The floor frame of a motion base is a triangle with its corners cut off, and this beam closes each corner between two long beams, 60 a year. From the beam's middle, the long beams' vertical inner faces, 60 mm high with their top and bottom edges rounded to 9 mm, stand 378.7 mm apart on the centre line and close toward the outside, each 30 degrees off square. Once the beams are joined, one plate is welded flat on top of each joint and another underneath. A drive on each long beam can load the corner with a bending moment of about 0.94 kN m. On the inner side, at mid-height, a socket bracket needs M6 screws 55 mm each way from the middle, and an earth bolt needs an M6 at 100 mm, with bare metal under its lug. The frame is welded, painted and used indoors.

The job is a short, stiff strut that welds cleanly to two slanted faces. A rectangular tube of S235, 60 high, 40 wide and 6 mm thick, matches the long beams' height, so the welds can run the full depth of the joint. Its section modulus is about 13,700 mm³ with the rounded corners, so the whole 0.94 kN m would stress it to about 70 MPa.

Sawing is the only shaping it needs. Both ends are mitred at 30 degrees, which makes the inner side about 402 mm long and the outer side 356, and each end lies flat on the middle 42 mm of its long beam's face. At the top and bottom walls the long beam's rounded edge leaves a groove, 0.5 mm wide at the root and 9 at the mouth. The weld must fill it, and is ground flush for the plates.

The three M6 threads go straight into the inner wall. At 6 mm it gives a full diameter of thread, so no nuts are needed inside a closed tube. The earth bolt's thread and a spot 20 mm across around it are masked before painting, so that the lug lies on bare steel. Every beam gets the same three holes, whether or not it carries a bracket, so there is only one part to stock.

The model, in CadQuery:

```python
"""Corner beam."""

import math
import cadquery as cq

SIDE_R = 584  # from the frame's centre to the middle plane of each long beam
BEAM_W, BEAM_H, BEAM_WALL, BEAM_CORNER = 40, 60, 6, 9
CORNER_R = 800  # from the frame's centre to the middle of this beam
CORNER_MITRE = 30
CORNER_L = 2 * ((SIDE_R - BEAM_W / 2) / math.cos(math.radians(CORNER_MITRE)) - CORNER_R * math.tan(math.radians(CORNER_MITRE)))
BRACKET_SCREWS = (-55, 55)
FRAME_EARTH_AT = 100  # beside the bracket


def bar(w, h, corner):
    return cq.Workplane("YZ").rect(w, h).extrude(CORNER_L, both=True).edges("|X").fillet(corner)


def mitred_plan():
    lean = BEAM_W * math.tan(math.radians(CORNER_MITRE))
    long, short = CORNER_L / 2 + lean, CORNER_L / 2 - lean
    return (
        cq.Workplane("XY")
        .polyline([(-long, -BEAM_W), (long, -BEAM_W), (short, BEAM_W), (-short, BEAM_W)])
        .close()
        .extrude(BEAM_H, both=True)
    )


beam = (
    bar(BEAM_W, BEAM_H, BEAM_CORNER)
    .cut(bar(BEAM_W - 2 * BEAM_WALL, BEAM_H - 2 * BEAM_WALL, BEAM_CORNER - BEAM_WALL))
    .intersect(mitred_plan())
    .copyWorkplane(cq.Workplane("XZ", origin=(0, -BEAM_W / 2, 0)))
    .pushPoints([(x, 0) for x in (*BRACKET_SCREWS, FRAME_EARTH_AT)])
    .hole(6, 2 * BEAM_WALL)
)

result = beam
```
